The body of a heated bench shaker, 2,000 a year, covers mains parts and drains a 50 ml spill. In mm from the plan's centre on the bench (y back), it surrounds a floor 342.6 x 301.6, radiused 59.8, at z 10, with M4 pillars to z 92 at (±152, ±100), 15 mm drain holes at (-130.5, ±25) and a rear inlet within x ±96, z 64; a 236 x 160 tray rises through it to a platform at z 108, both circling by 1 mm. Square 15 mm lid pins lie from x ±55 to ±87 at y 134, z 121.5, the open lid leans on the rear with 270 N at x ±90.5, z 95, and a 213 x 59.7 film leans back 15 degrees from (0, -135.5, 105), with a display at (-33.5, -29) from there and keys at (-88, -29), (25, -29), (50, -29), (86, -21), (86, -43).

Deck, drain, hinge seats and panel recess can all be one piece if it is moulded, and 2,000 a year pay for the tool. I use flame-retardant ABS, as mains parts lie inside, with 3 mm walls and 2 degrees of draft on the skirt.

The deck's opening, 244 x 168 mm, leaves nearly 3 mm round the circling tray. A collar 1.5 mm above the deck keeps liquid out and stays 1.5 mm below the platform. Round it runs a gutter 11 mm wide that falls 1 degree to the left, into two downpipes that narrow from 10 to 7 mm and pass through the floor.

A ledge along the rear holds the lid's pins in closed dips, between ribs. Gussets back the rear wall where the open lid leans with 270 N. Below, a notch frees the inlet, and a hood with a trough leads water on the wall to the sides.

The mould has two parts and no slides. The panel's holes lie across its pull, so they are milled afterwards.

The part in CadQuery (millimetres):

```python
"""Housing."""

import cadquery as cq
from math import cos, radians, sin, tan

WALL, DRAFT = 3, 2
RIM, DECK = 10, 105  # heights of the lower edge and of the deck
CORNER_X, CORNER_Y, CORNER_R = 111.5, 91, 60  # centres and radius of the deck's corners
OPENING, OPENING_R, COLLAR_H = (244, 168), 12, 1.5  # in the deck, under the platform
GUTTER_W, GUTTER_DEPTH, GUTTER_FALL = 11, 8, 1  # round the opening's collar; it falls a degree to the left
DRAINS, DRAIN_D = [(-OPENING[0] / 2 - WALL - GUTTER_W / 2, y) for y in (-25, 25)], 10  # downpipes from the gutter through the chassis
PILLARS = [(x, y) for y in (-100, 100) for x in (-152, 152)]  # the front pair stands under the lid's buffers
PILLAR_L = 80
NOTCH_W, NOTCH_TOP = 200, 66  # in the rear wall, for inlet and vents
HOOD, HOOD_TROUGH = 11, 7  # over the notch: its trough leads what runs down the wall to the sides
LEAN = 15  # of the panel and of the lid's walls
PANEL_W, PANEL_H, PANEL_R, PANEL_Y = 214, 60.5, 6, -135.5
PANEL = cq.Plane((0, PANEL_Y, DECK), (1, 0, 0), (0, -cos(radians(LEAN)), sin(radians(LEAN))))
KEYS = {"start": (-88, -29), "set": (25, -29), "off": (50, -29), "up": (86, -21), "down": (86, -43)}
DISPLAY, VIEW, PANE = (-33.5, -29), (84, 18.5), (87.5, 23.5, 1.5)
WINDOW, REBATE, WINDOW_R = (VIEW[0] + 1, VIEW[1] + 1), (PANE[0] + 0.5, PANE[1] + 0.5), 2.25  # the pane lies in the rebate
KEY_HOLE, KEY_WELL, M3_CLEAR, M3_SINK = 4.5, (20, 0.4), 3.4, 6.9  # the film is free to bend over its well
DISPLAY_SCREWS = [(DISPLAY[0] + u, DISPLAY[1] + v) for u in (-54, 54) for v in (-14.5, 14.5)]
KEY_SCREWS = [(70, -14.5), (70, -43.5)]
HINGE_Y = 134
HINGE_Z = 121.5
LEDGE_R = 17
LUG_X = 90.5
LUG_T = 2.6
HEEL = 28  # a fin behind each lug stops the open lid: 50 N at the lip pull a lug with 290 N
FRICTION_T = 3
SQUEEZE = 0.5
PIN_JOURNAL = LUG_T + 2 * (FRICTION_T - SQUEEZE)
PIN_BAR, PIN_TAIL, PIN_HOLES, PIN_PILOT = 15, 32, (-9, -27), (3.2, 18)
HINGE_X = LUG_X - PIN_JOURNAL / 2  # at the pins' shoulders
SLOT_W, SLOT_Z = 13, 109  # the lugs turn in closed channels
WIRE_SLOT, WIRE_SILL, LEDGE_CLIP = 12, 117, (30, HINGE_Y + 3, 118)
LID_CREASE = 163
LID_TOP = 185
CROWN = [(138, LEAN, 100), (LID_CREASE, 27, 12), (LID_TOP, 35, 22)]  # height, lean up to it, blend there
SHEET = 2
FLOOR = RIM + SHEET


def slope(angle):
    return tan(radians(angle))


def outline(r):
    """The plan of the housing, with corners of radius r."""
    return cq.Sketch().rect(2 * (CORNER_X + r), 2 * (CORNER_Y + r)).vertices().fillet(r)


def block(w, d, r, z0, z1, angle=0.6):
    """A rounded block, w x d at z0, that narrows toward z1 by its draft."""
    plan = cq.Sketch().rect(w, d)
    if r:
        plan = plan.vertices().fillet(r)
    part = cq.Workplane().placeSketch(plan).extrude(abs(z1 - z0), taper=angle)
    if z1 < z0:
        part = part.rotate((0, 0, 0), (0, 1, 0), 180)
    return part.translate((0, 0, z0))


def boss(d, z0, z1, angle=0.6):
    """A round boss, d across at z0, that widens toward z1 by its draft; a negative angle gives a core pin."""
    h = abs(z1 - z0)
    up = cq.Vector(0, 0, 1 if z1 > z0 else -1)
    return cq.Workplane(obj=cq.Solid.makeCone(d / 2, d / 2 + h * slope(angle), h, cq.Vector(0, 0, z0), up))


def on_panel(part):
    """Moves a part from the XY plane to the panel."""
    return cq.Workplane(obj=part.val().moved(cq.Location(PANEL)))


def skirt(inset, top):
    """The housing's drafted walls as a solid."""
    plan = outline(CORNER_R + (DECK - RIM) * slope(DRAFT) - inset)
    return cq.Workplane().placeSketch(plan).extrude(top - RIM, taper=DRAFT).translate((0, 0, RIM))


def dome(inset):
    """The lid's leaning walls and crown as a solid; the ledge's ends follow it too."""
    leans = [lean for _, lean, _ in CROWN] + [90]
    levels = [DECK - 5] + [z - inset * sin(radians((a + b) / 2)) / cos(radians((a - b) / 2)) for (z, a, _), b in zip(CROWN, leans[1:])]
    r = CORNER_R + (DECK - levels[0]) * slope(LEAN) - inset / cos(radians(LEAN))
    part = cq.Workplane()
    for z0, z1, lean in zip(levels, levels[1:], leans):
        tier = cq.Workplane().placeSketch(outline(r)).extrude(z1 - z0, taper=lean)
        part = part.union(tier.translate((0, 0, z0)))
        r -= (z1 - z0) * slope(lean)
    for z, (_, _, blend) in zip(levels[1:], CROWN):
        crease = cq.selectors.BoxSelector((-300, -300, z - 0.1), (300, 300, z + 0.1))
        part = part.edges(crease).fillet(blend - inset)
    return part


def ledge(r, foot):
    """A bar along the hinge with a round top of radius r, standing at height foot."""
    flare = (HINGE_Z - foot) * slope(1)
    return (
        cq.Workplane("YZ", origin=(-200, 0, 0))
        .moveTo(HINGE_Y + r, HINGE_Z)
        .threePointArc((HINGE_Y, HINGE_Z + r), (HINGE_Y - r, HINGE_Z))
        .lineTo(HINGE_Y - r - flare, foot)
        .lineTo(HINGE_Y + r + 5, foot)
        .close()
        .extrude(400)
    )


def recess(grow):
    """The hollow in which the panel lies; its sides flare by 8 degrees."""
    flare = 25 * slope(8) + grow
    return on_panel(block(PANEL_W + 2 * flare, 2 * (PANEL_H + flare), PANEL_R + flare, 25 - grow, -grow, 8))


def round_opening(grow, z0, z1):
    """A block so much wider a side than the deck's opening."""
    return block(OPENING[0] + 2 * grow, OPENING[1] + 2 * grow, OPENING_R + grow, z0, z1)


def gutter(grow):
    """The tub that is sunk round the deck's opening, with its downpipes."""
    above_floor = (
        cq.Workplane()
        .box(400, 400, 100, centered=(True, True, False))
        .rotate((0, 0, 0), (0, 1, 0), -GUTTER_FALL)
        .translate((0, 0, DECK - GUTTER_DEPTH - grow))
    )
    tub = round_opening(WALL + GUTTER_W + grow, DECK, DECK - 3 * GUTTER_DEPTH).intersect(above_floor)
    for x, y in DRAINS:
        tub = tub.union(boss(DRAIN_D + 2 * grow, DECK, RIM, -1).translate((x, y, 0)))
    return tub


def saddles(grow):
    """The dips in the ledge for the hinge pins: each a seat with two blind holes, and the lug's channel."""
    dip = cq.Workplane()
    for start, end, floor in ((-PIN_TAIL - 1, 0, -PIN_BAR / 2), (-0.6, SLOT_W, SLOT_Z - HINGE_Z)):
        dip = dip.union(block(end - start + 2 * grow, 50, 0, LEDGE_R + 1, floor - grow).translate(((start + end) / 2, 0, 0)))
    for x in PIN_HOLES:
        pilot = boss(PIN_PILOT[0] + 2 * grow, -PIN_BAR / 2, -PIN_BAR / 2 - PIN_PILOT[1] - grow, -0.6)
        dip = dip.union(pilot.translate((x, 0, 0)))
    return dip.translate((HINGE_X, HINGE_Y, HINGE_Z)).mirror("YZ", union=True)


def housing_room():
    return (
        ledge(LEDGE_R - WALL, DECK - WALL)
        .intersect(dome(WALL))
        .intersect(skirt(WALL, LID_CREASE))
        .union(skirt(WALL, DECK - WALL))
        .cut(recess(WALL))
        .cut(gutter(WALL))
        .cut(saddles(WALL))
        .union(round_opening(0, DECK - 3 * GUTTER_DEPTH, DECK + COLLAR_H))
    )


def rear_notch(grow=0, rise=0):
    return block(NOTCH_W + 2 * grow, 2 * HOOD, 0, RIM, NOTCH_TOP + rise, DRAFT).translate((0, CORNER_Y + CORNER_R, 0))


def display_opening():
    """Window and rebate for the display's pane."""
    opening = cq.Workplane()
    for size, depth in ((WINDOW, WALL), (REBATE, PANE[2])):
        opening = opening.union(cq.Workplane().center(*DISPLAY).rect(*size).extrude(-depth).edges("|Z").fillet(WINDOW_R))
    return on_panel(opening)


def gusset():
    """Backs the rear wall where a heel of the lid leans on it."""
    above_slant = cq.Workplane(cq.Plane((0, -LEDGE_R, DECK - 1), (1, 0, 0), (0, 1, 2))).box(
        100, 100, 100, centered=(True, True, False)
    )
    return block(2.2, 2 * LEDGE_R - WALL, 0, SLOT_Z - 1, HINGE_Z - HEEL - 6).intersect(above_slant)


def housing_as_moulded():
    trough = block(2 * NOTCH_W, 2 * HOOD_TROUGH, 0, NOTCH_TOP + 2 * WALL, NOTCH_TOP + WALL, DRAFT)
    housing = (
        rear_notch(WALL, 2 * WALL)
        .cut(trough.translate((0, CORNER_Y + CORNER_R, 0)))
        .union(ledge(LEDGE_R, DECK).intersect(dome(0)))
        .union(skirt(0, DECK))
        .cut(recess(0))
        .cut(gutter(0))
        .cut(saddles(0))
        .union(round_opening(WALL, DECK - 3 * GUTTER_DEPTH, DECK + COLLAR_H))
        .cut(housing_room())
        .cut(rear_notch())
    )
    for x, y in PILLARS:  # bosses for the inserts
        housing = housing.union(boss(10, FLOOR + PILLAR_L, DECK - WALL).translate((x, y, 0)))
    housing = housing.cut(cq.Workplane(origin=(0, 0, FLOOR + PILLAR_L)).pushPoints(PILLARS).circle(2.5).extrude(10))
    rib = block(PIN_TAIL, 2, 0, 0, 2.5)
    for side in (-1, 1):
        for y in (-(PIN_BAR + 2.2) / 2, (PIN_BAR + 2.2) / 2):  # a pin lies between two ribs
            housing = housing.union(rib.translate((side * (HINGE_X - PIN_TAIL / 2 - 1), HINGE_Y + y, HINGE_Z - PIN_BAR / 2)))
        housing = housing.union(gusset().translate((side * LUG_X, HINGE_Y, 0)))
    clip = (LEDGE_CLIP[0], LEDGE_CLIP[1] - 10, 0)
    housing = housing.union(boss(8, LEDGE_CLIP[2], HINGE_Z + LEDGE_R).translate(clip).intersect(ledge(LEDGE_R - 1, DECK)))
    housing = housing.cut(boss(3.2, LEDGE_CLIP[2], HINGE_Z + 12, -0.6).translate(clip))
    # slot for the lid's wires
    return housing.cut(block(WIRE_SLOT, 40, 3, HINGE_Z + 20, WIRE_SILL).translate((0, HINGE_Y + 8, 0)))


# Display opening, key holes and countersunk screw holes; the overlay covers them.
result = (
    housing_as_moulded()
    .cut(display_opening())
    .copyWorkplane(cq.Workplane(PANEL))
    .pushPoints(list(KEYS.values()))
    .cboreHole(KEY_HOLE, KEY_WELL[0], KEY_WELL[1], WALL)
    .pushPoints(DISPLAY_SCREWS + KEY_SCREWS)
    .cskHole(M3_CLEAR, M3_SINK, 90, WALL)
)
```
